- Carries a vacuum gauge's circuit, its RJ45 socket and its zero switch.
- Seen from behind; origin at the middle of the foot, x to the right, z up.
- Foot: stands on a flat steel roof. Threads M2 at x = ±4, z = 4.
- Housing: 24.3 mm wide inside, ceiling at z = 59.2. Screw posts, 4.4 mm across, pass at x = ±8.8, z = 26.
- Socket: 16.2 mm wide, from z = 45 up; four legs, 2.5 × 0.2 mm, at x = ±9.5, z = 48.5 and 54.5.
- Screen: four tabs, 0.9 × 0.3 mm, at x = ±7.35, z = 10.5 and 16.5.
- Zero plunger: its shoe straddles the board at x = −9.7, z = 32.5 to 36.5, on a tongue 1 mm wide. It must stop after 0.7 mm downward.
- Loads: 100 N down and 50 N up on the socket.
- 5,000 a year.

Plugging in pushes with 100 N, and solder shouldn't carry it. So the socket stands on the floor of a notch 16.6 mm wide, at z = 45, and the push runs down the board to its foot. Round reliefs in the notch's corners let the socket sit flat.

The board is 1.6 mm FR4, 23.6 × 57.5 mm, etched and routed. Cut-outs for the screw posts leave 12.6 mm: 5 MPa in compression. Even at that width all the way down, it would buckle only near 420 N.

The plunger's tongue runs in a slot 1.2 mm wide, whose lower end at z = 31.8 is the stop. A cut-out in the edge above lets the shoe in from behind before it slides down.

The socket's legs get slots of 0.8 × 3 mm, the tabs 1.3 mm holes and the screws 2.2 mm holes.

The part in CadQuery (millimetres):

```python
"""Board. Stands on the casing's roof, and the socket stands on the floor of its notch: the plug's push passes no solder.
The outline is drawn as seen from behind, with the height along Y and the thickness along Z. The heights in the code
count from 39 mm below the foot (BOARD_Z); the finished solid has its origin at the middle of the foot."""

import cadquery as cq

CASING_Z = 26
CASING_H = 13
ROOF_Z = CASING_Z + CASING_H
SCREW_X = 4
SCREW_Z = ROOF_Z + 4
SCREW_HOLE = 2.2
TOP_Z = 100
PLAY = 0.1
BOSS_X = 8.8
BOSS_ZS = (20, 65)
BOSS_D = 4.4
SOCKET_W = 16.2
SOCKET_L = 16
LEG_X = 9.5
LEG_ZS = (87.5, 93.5)
LEG_SLOT = (0.8, 3)
BOARD_Z = ROOF_Z
BOARD_L = 57.5
BOARD_W = 23.6
BOARD_T = 1.6
ROUTER_R = 0.5
CAN_W = 15
CAN_T = 0.3
CAN_TAB_ZS = (49.5, 55.5)
CAN_TAB_HOLE = 1.3
PLUNGER_Z = 75.5
PLUNGER_DROP = 0.7
BAR_X = 9.7
BAR_W = 2.4
SHOE_L = 4
TONGUE_W = 1
BACKWARD = (True, False)

notch_w, seat_z = SOCKET_W + 4 * PLAY, TOP_Z - SOCKET_L
board = (
    cq.Workplane("XY", origin=(0, -BOARD_Z, 0))
    .pushPoints([(0, BOARD_Z)])
    .rect(BOARD_W, BOARD_L, centered=BACKWARD)
    .extrude(BOARD_T)
    .pushPoints([(x, BOSS_ZS[1]) for x in (-BOARD_W / 2, BOARD_W / 2)])
    .rect(BOARD_W - 2 * BOSS_X + BOSS_D + 0.6, BOSS_D + 1)
    .cutBlind(BOARD_T)
    # the plunger's shoe goes in here, and down into its slot
    .pushPoints([(-BOARD_W / 2, PLUNGER_Z)])
    .rect(BOARD_W - 2 * BAR_X + BAR_W + 0.6, SHOE_L + 0.6, centered=BACKWARD)
    .cutBlind(BOARD_T)
    .edges("|Z")
    .fillet(ROUTER_R)
    .pushPoints([(-BAR_X, PLUNGER_Z)])
    .slot2D(2 * (SHOE_L + PLUNGER_DROP), TONGUE_W + 2 * PLAY, 90)
    .cutBlind(BOARD_T)
    .pushPoints([(0, seat_z)])
    .rect(notch_w, SOCKET_L, centered=BACKWARD)
    .cutBlind(BOARD_T)
    .pushPoints([(x, seat_z) for x in (ROUTER_R - notch_w / 2, notch_w / 2 - ROUTER_R)])
    .circle(ROUTER_R)
    .cutBlind(BOARD_T)
    .pushPoints([(x, z) for x in (-LEG_X, LEG_X) for z in LEG_ZS])
    .slot2D(LEG_SLOT[1], LEG_SLOT[0], 90)
    .cutBlind(BOARD_T)
    .pushPoints([(x, z) for x in (-(CAN_W - CAN_T) / 2, (CAN_W - CAN_T) / 2) for z in CAN_TAB_ZS])
    .circle(CAN_TAB_HOLE / 2)
    .cutBlind(BOARD_T)
    .pushPoints([(-SCREW_X, SCREW_Z), (SCREW_X, SCREW_Z)])
    .circle(SCREW_HOLE / 2)
    .cutBlind(BOARD_T)
)

result = board
```
